A quadcopter's battery and payload are strapped to this deck, which rests on eight M3 standoffs. With the craft's centre as datum and y toward the nose, they stand at (±13, 65), (±8, 21.5), (±8, -39.5) and (±8, -86) mm. The load weighs 28 N, centred near y = -5, and presses with 71 N at full throttle. Two camera cheeks, 2 ±0.2 thick and 19 to 19.3 apart inside, push square-cornered tabs up into the deck from y = 68.5 to 73. An SMA antenna socket, 6.35 mm across its thread, comes up through it at (0, -77). Two 4 mm battery leads rise from below behind the tail. The deck comes off for every repair inside. Use is outdoors and dry, and 3,000 are made a year.

The worst span is the 61 mm between the middle standoffs, where the plate is 22.6 mm wide. With all 71 N at mid-span, 3 mm of phenolic laminate carries 71 × 61 / 4 / 33.9 = 32 MPa and sags about 1 mm. A 2 mm sheet would carry 72 MPa and sag about 3 mm.

It is routed underside up, so that the 0.3 mm lead-in round the cheeks' slots is cut in the same setting; the plate then finds the tabs when it is lowered. The slots are 2.4 × 4.7 mm with dog-boned corners, which clear the thickest cheek and its square tabs. The antenna's hole is 6.5 mm. A V-shaped notch in the tail lets the battery leads up. The outline widens round the nose standoffs, and a slot 26.5 × 6.6 mm lies on the centre line behind them.

The model, in FreeCAD:

```python
"""Top plate. Its underside up."""

import math

import FreeCAD as App
import Part
from FreeCAD import Vector

M3_HOLE = 3.2
TOP_T = 3
CHEEK_T = 2
SHEET_TOLERANCE = 0.2  # each way, on the thickness of laminate as it is sold
NOSE_POST, FRONT_POST, REAR_POST, TAIL_POST = (13, 65), (8, 21.5), (8, -39.5), (8, -86)
SLOT_Y, SLOT_L, SLOT_W = 44, 26.5, 6.6  # in the top plate
SMA_Y = -77
SMA_HOLE = 6.5
CAMERA_Y = 74
CAMERA_BAY = 19.3  # between cheeks that stand in the middle of their slots; the thickest sheet still opens so far
TAB_SLOT_X, TAB_SLOT_W = (CAMERA_BAY + CHEEK_T) / 2, CHEEK_T + 2 * SHEET_TOLERANCE
TOP_TAB = (-5.5, -1)
TAB_PLAY = 0.2
DOG_BONE_R = 0.8
DOG_BONE_IN = (0.35, 0.7)
LEAD_IN, LEAD_IN_R = 0.3, 1  # the chamfer round each slot's mouth, and its corners


def joined(arcs):
    """A closed wire of arcs (start, middle, end), with straight lines between them."""
    edges = []
    for i, (start, middle, end) in enumerate(arcs):
        edges.append(Part.LineSegment(arcs[i - 1][2], start).toShape())
        edges.append(Part.Arc(start, middle, end).toShape())
    return Part.Wire(edges)


def outline(corners, z=0):
    """A flat wire at z through corners (x, y, radius), anticlockwise."""
    points = [Vector(x, y, z) for x, y, _ in corners]
    arcs = []
    for i, (_, _, radius) in enumerate(corners):
        point = points[i]
        back = (points[i - 1] - point).normalize()
        ahead = (points[(i + 1) % len(points)] - point).normalize()
        half = back.getAngle(ahead) / 2
        reach = radius / math.tan(half)
        inward = (back + ahead).normalize()
        arcs.append((point + back * reach,
                     point + inward * (radius / math.sin(half) - radius),
                     point + ahead * reach))
    return joined(arcs)


def symmetric(right):
    """The corners of a right half, from its rear to its front, and their mirror images."""
    return right + [(-x, y, r) for x, y, r in reversed(right) if x]


def pairs(*places):
    return [(side * x, y) for x, y in places for side in (1, -1)]


POSTS = pairs(NOSE_POST, FRONT_POST, REAR_POST, TAIL_POST)


def slots_for(tab):
    """The middles and the length of the two slots that take this tab of each cheek."""
    return pairs((TAB_SLOT_X, CAMERA_Y + sum(tab) / 2)), tab[1] - tab[0] + TAB_PLAY


def tab_slots(tab):
    """Dog-boned, so that a tab's square corners go in."""
    places, length = slots_for(tab)
    half_w, half_l = TAB_SLOT_W / 2, length / 2
    x, y = half_w - DOG_BONE_IN[0], half_l - DOG_BONE_IN[1]  # the middle of a dog bone's circle
    side = (half_w, y - math.sqrt(DOG_BONE_R**2 - DOG_BONE_IN[0]**2))
    middle = (x + DOG_BONE_R * math.sqrt(0.5), y + DOG_BONE_R * math.sqrt(0.5))
    end = (x - math.sqrt(DOG_BONE_R**2 - DOG_BONE_IN[1]**2), half_l)
    arcs = []
    for sx, sy in ((1, 1), (-1, 1), (-1, -1), (1, -1)):
        arc = [Vector(sx * px, sy * py, 0) for px, py in (side, middle, end)]
        arcs.append(arc if sx == sy else arc[::-1])
    slot = Part.Face(joined(arcs)).extrude(Vector(0, 0, TOP_T))
    return [slot.translated(Vector(px, py, 0)) for px, py in places]


def slot_mouths(tab, z):
    """The slots' lead-ins, down from a plate's face at z."""
    places, length = slots_for(tab)
    mouths = []
    for x, y in places:
        wires = []
        for inset in (0, 2 * LEAD_IN):
            w = TAB_SLOT_W / 2 + LEAD_IN - inset
            h = length / 2 + LEAD_IN - inset
            r = LEAD_IN_R - inset
            wires.append(outline([(x - w, y - h, r), (x + w, y - h, r), (x + w, y + h, r), (x - w, y + h, r)],
                                 z - inset))
        mouths.append(Part.makeLoft(wires, True, True))
    return mouths


def long_slot():
    r, straight = SLOT_W / 2, (SLOT_L - SLOT_W) / 2
    low, high = SLOT_Y - straight, SLOT_Y + straight
    wire = joined([
        (Vector(r, high, 0), Vector(0, high + r, 0), Vector(-r, high, 0)),
        (Vector(-r, low, 0), Vector(0, low - r, 0), Vector(r, low, 0)),
    ])
    return Part.Face(wire).extrude(Vector(0, 0, TOP_T))


right = [(0, -82, 2), (7.6, -93, 1.5), (12, -86.5, 6), (12.3, -77.5, 8), (9.7, -71.5, 6), (13.2, -38, 10), (11.3, -27, 10), (11.3, 16, 6), (13.4, 25, 10),
         (13.4, 57.5, 8), (16.8, 62, 5), (16.8, 68.5, 6), (10.8, 78, 1.5), (7.4, 77, 1), (7.4, 66.3, 5.5)]
plate = Part.Face(outline(symmetric(right))).extrude(Vector(0, 0, TOP_T))

cuts = [long_slot()] + tab_slots(TOP_TAB) + slot_mouths(TOP_TAB, TOP_T)
cuts += [Part.makeCylinder(M3_HOLE / 2, TOP_T, Vector(x, y, 0)) for x, y in POSTS]
cuts.append(Part.makeCylinder(SMA_HOLE / 2, TOP_T, Vector(0, SMA_Y, 0)))
for tool in cuts:
    plate = plate.cut(tool)

result = plate
Part.show(result)
```
